A drone's welded aluminium fuel tank, of 1.5 mm sheet, needs four threaded openings: for the pump, the filler, the vent and the drain. All the bought fittings have an M36 × 2 thread 14 mm long and seal on a flat face up to 50 mm across. The pump's body, 32 mm in diameter, must pass through.

Each opening sits over a 38 mm hole in the sheet. Above the tank, a firewall of 0.5 mm lies 23 mm over the sheet. There a rubber boot with a 47 mm bore and 3 mm beads grips the neck, and the fitting must stay free above it. Loads are small: the pump weighs under 1 kg, at 4 g. Make 240 a year, proof against petrol.

Sheet of 1.5 mm can't hold a thread, so each opening gets a neck turned from thick 6061 tube, which welds to the tank and doesn't mind petrol.

The boot sets the outside. At 50 mm the neck stretches its 47 mm bore by 6%, enough to seal. That diameter also gives 7 mm of wall outside the thread, 6 mm of it a flat sealing face for the fittings, and a 6 mm overlap round the hole in the sheet.

The length is 40 mm. It passes the firewall and the boot's upper bead and leaves 13.5 mm free for the fitting above. It also keeps the 14 mm of thread in use 26 mm away from the weld, whose heat would pull it out of round. The M36 × 2 bore runs right through and passes the pump's 32 mm body. A 1 mm chamfer on the outer rim helps the boot on. One neck serves all four places.

The model, in CadQuery:

```python
"""Tank neck. Its free end lies at z = 0, and its foot, which is welded to the tank's sheet, at z = -40."""

import cadquery as cq

NECK_D = 50
NECK_H = 40
NECK_THREAD = 36

result = (
    cq.Workplane("XY")
    .circle(NECK_D / 2)
    .extrude(-NECK_H)
    .faces(">Z")
    .edges()
    .chamfer(1)
    .cut(cq.Workplane("XY").circle(NECK_THREAD / 2).extrude(-NECK_H))
)
```
